A round motor cap on a robot's elbow has to keep out water-based paint mist to IP54, and fitters take it off to change the motor. Its rim is 148 mm across outside and 139 mm inside. It sits on a flat machined face that reaches inward to 124 mm. Three M5 screws, evenly spaced on a 135 mm circle about the same centre, pull it down through bosses inside the rim until the gap is 0.8 mm. Design the seal for that gap, for 400 robots a year.

The cap's rim is only 4.5 mm wide, too narrow for a cord groove, so a flat seal suits it. I cut it from 1 mm nitrile sheet, which stands up to water-based paint and grease. Squeezed to 0.8 mm it gives up a fifth of its thickness.

The ring runs from 147 mm down to 137 mm. It stops 0.5 mm inside the rim's outer edge, so it does not bulge out where paint would stick to it, and goes 1 mm past the inner edge, so the rim still lands on rubber if the ring shifts a little.

The screws stand inside the ring, so each gets an ear of 5.75 mm radius round a 5.5 mm hole. That leaves 3 mm of rubber round the screw, which seals the hole and holds the ring in place while the cap goes on.

CAD program (build123d, mm):

```python
"""Elbow gasket."""

import math
from typing import NamedTuple
from build123d import *

X = Vector(1, 0, 0)
Z = Vector(0, 0, 1)
SPOT = 2  # depth of a spot face
GASKET, GASKET_GAP = 1, 0.8  # as cut, and squeezed
PITCH = {3: 0.5, 4: 0.7, 5: 0.8, 6: 1, 8: 1.25, 10: 1.5, 12: 1.75, 16: 2}
CLEARANCE = {3: 3.4, 4: 4.5, 5: 5.5, 6: 6.6, 8: 9, 10: 11, 12: 13.5, 16: 18}
HEAD = {3: (5.5, 2.5), 4: (7, 3), 5: (8.5, 4), 6: (10, 5), 8: (13, 6), 10: (16, 8), 12: (18, 10), 16: (24, 14)}  # ISO 4762: across, key


class Bore(NamedTuple):
    """A machined round recess: its mouth, the way out of it, and a lead-in chamfer."""
    at: Vector
    out: Vector
    d: float
    depth: float
    lead: float = 0

    def from_behind(self):
        return Bore(self.at - self.out * self.depth, -self.out, self.d, self.depth)

    def on(self, plane):
        return self._replace(at=plane.from_local_coords(self.at), out=plane.from_local_coords(self.out) - plane.origin)


class Taps(NamedTuple):
    """Tapped holes: blind ones are drilled three pitches deeper than the thread."""
    mouths: list
    out: Vector
    size: int
    pitch: float
    depth: float
    through: bool = False


class Screws(NamedTuple):
    """A set of cap screws: where their heads bear, and the grip from there to the tapped piece."""
    size: int
    length: float
    seats: list
    out: Vector
    grip: float

    def taps(self, through=0):
        depth = through or math.ceil(self.length - self.grip + 2 * PITCH[self.size])
        return Taps([p - self.out * self.grip for p in self.seats], self.out, self.size, PITCH[self.size], depth, bool(through))

    def holes(self, depth=0):
        return [Bore(p, self.out, CLEARANCE[self.size], depth or self.grip) for p in self.seats]

    def spots(self, height, d=0):
        return [Bore(p + self.out * height, self.out, d or HEAD[self.size][0] + 1.5, height) for p in self.seats]

    def pads(self, height, d):
        """Spot faces round the tapped holes."""
        return [Bore(p + self.out * height, self.out, d, height) for p in self.taps().mouths]

    def on(self, plane):
        return self._replace(seats=[plane.from_local_coords(p) for p in self.seats], out=plane.from_local_coords(self.out) - plane.origin)


def facing(at, out, x=None):
    return Plane(at, x_dir=x or (Z if abs(out.X) > 0.9 else X), z_dir=out)


def polar(r, angle):
    return r * math.cos(math.radians(angle)), r * math.sin(math.radians(angle))


def sink(*bores):
    """Cuts bores in the part that is being built."""
    cutters = []
    for b in bores:
        mouth = facing(b.at, -b.out)
        cutters.append(Solid.make_cylinder(b.d / 2, b.depth, mouth))
        if b.lead:
            cutters.append(Solid.make_cone(b.d / 2 + b.lead, b.d / 2 - b.lead, 2 * b.lead, mouth))
    add(cutters, mode=Mode.SUBTRACT)


def tap(*sets):
    """Cuts tapped holes in the part that is being built."""
    sink(*[Bore(p, t.out, t.size, t.depth) for t in sets for p in t.mouths])
    if tails := [Bore(p - t.out * t.depth, t.out, t.size - t.pitch, 3 * t.pitch) for t in sets if not t.through for p in t.mouths]:
        sink(*tails)


def tangents(circles):
    """The direction of the outward normal along each straight of a taut outline."""
    return [math.degrees(math.atan2(b[1] - a[1], b[0] - a[0]) - math.acos((a[2] - b[2]) / math.dist(a[:2], b[:2]))) for a, b in zip(circles, circles[1:] + circles[:1])]


def outline(circles, inset=0):
    """The face inside a taut line round circles (x, y, r), which are listed anticlockwise."""
    circles = [(x, y, r - inset) for x, y, r in circles]
    if len(circles) == 1:
        return Face(Wire.make_circle(circles[0][2], Plane(circles[0][:2])))
    rim = lambda c, angle: Vector(c[0], c[1]) + Vector(polar(c[2], angle))
    normals, edges = tangents(circles), []
    for k, c in enumerate(circles):
        a, b = normals[k - 1], normals[k]
        edges += [Edge.make_three_point_arc(rim(c, a), rim(c, a + (b - a) % 360 / 2), rim(c, b)), Edge.make_line(rim(c, b), rim(circles[(k + 1) % len(circles)], b))]
    return Face(Wire(edges))


class Cover(NamedTuple):
    """A cast cup with its rim on z = 0, held by screws that sit in scallops."""
    low: list
    high: list
    height: float
    edge: float
    wall: float
    points: list
    size: int
    length: float
    head: float
    boss: float = 0  # radius at the foot of a boss under each head

    def screws(self):
        return Screws(self.size, self.length, [Vector(x, y, self.head) for x, y in self.points], Z, self.head + GASKET_GAP)

    def seats(self):
        return self.screws().spots(SPOT, HEAD[self.size][0] + 0.6)

    def scallop(self):
        return HEAD[self.size][0] / 2 + 1.5


ELBOW_CAP = Cover([(0, 0, 74)], [(0, 0, 70)], 80, 9, 4.5, [polar(67.5, a) for a in (0, 120, 240)], 5, 25, 14)


def plate(face, thick, *taps):
    with BuildPart() as piece:
        extrude(face, amount=thick, dir=Z)
        if taps:
            tap(*taps)
    return piece.part


def cover_gasket_face(cover):
    """The rim of a cover, with an ear round each screw."""
    with BuildSketch() as gasket:
        add(outline(cover.low, 0.5))
        add(outline(cover.low, cover.wall + 1), mode=Mode.SUBTRACT)
        with Locations(*cover.points):
            Circle(cover.scallop())
            Circle(CLEARANCE[cover.size] / 2, mode=Mode.SUBTRACT)
        add(outline(cover.low, 0.5), mode=Mode.INTERSECT)
    return gasket.sketch.face()


result = plate(cover_gasket_face(ELBOW_CAP), GASKET)
```
